Two of these side by side form the lever that closes one pole of a circuit breaker. Three parallel 10 mm pins lie on one line: the pivot, the pole's drive rod 71 mm behind it and the driving link 100 mm in front. Rod and link end in blades 10 mm thick that run between the two plates, and the pair swings between fixed cheeks 23 mm apart. A hub 30 mm across and 10.5 mm long, bored for the pivot pin, is welded between the plates and holds them apart. The rod presses down with 3.1 kN and the link with 2.2 kN, while the lever swings 5° to either side, 10,000 times. Each breaker needs six, so 9,000 a year.

Bending is greatest at the pivot: 3.1 kN × 71 mm = 220 N m, shared by two plates. I therefore make the plate 34 mm high there and taper it along tangents to eyes of 11 mm radius at both ends.

In 6 mm S355, with the pivot hole taken off, the stress is 110 N m / 1,127 mm³ = 98 MPa, so there is plenty in hand for the shock of closing. Two plates of 6 mm with the blades between them also fit the 23 mm between the cheeks.

Laser cutting gives the outline with no tool. The three 10 mm holes are reamed only after a pair has been welded together, because welding would pull separately finished holes out of line. Zinc protects the plate indoors, with the bores masked.

CAD program (OpenSCAD, mm):

```openscad
// Lever plate.

$fn = 96;

PIN_D = 10;
EYE_R = 11;
CHEEK_T = 6;
PIVOT = [71, 84];
LEVER_FRONT = 100;
LEVER_WAIST_R = 17;
eps = 0.01;

// A hub at the origin and an eye along x, joined by their tangents.
module arm_face(hub_r, length, eye_r) {
    hull() {
        circle(hub_r);
        translate([length, 0]) circle(eye_r);
    }
}

// Holes right through the plate.
module holes(spots, diameter) {
    for (spot = spots)
        translate([spot[0], spot[1], -CHEEK_T / 2 - eps])
            cylinder(d = diameter, h = CHEEK_T + 2 * eps);
}

difference() {
    translate([0, 0, -CHEEK_T / 2])
        linear_extrude(CHEEK_T)
            union() {
                arm_face(LEVER_WAIST_R, LEVER_FRONT, EYE_R);
                rotate(180) arm_face(LEVER_WAIST_R, PIVOT[0], EYE_R);
            }
    holes([[-PIVOT[0], 0], [0, 0], [LEVER_FRONT, 0]], PIN_D);
}
```
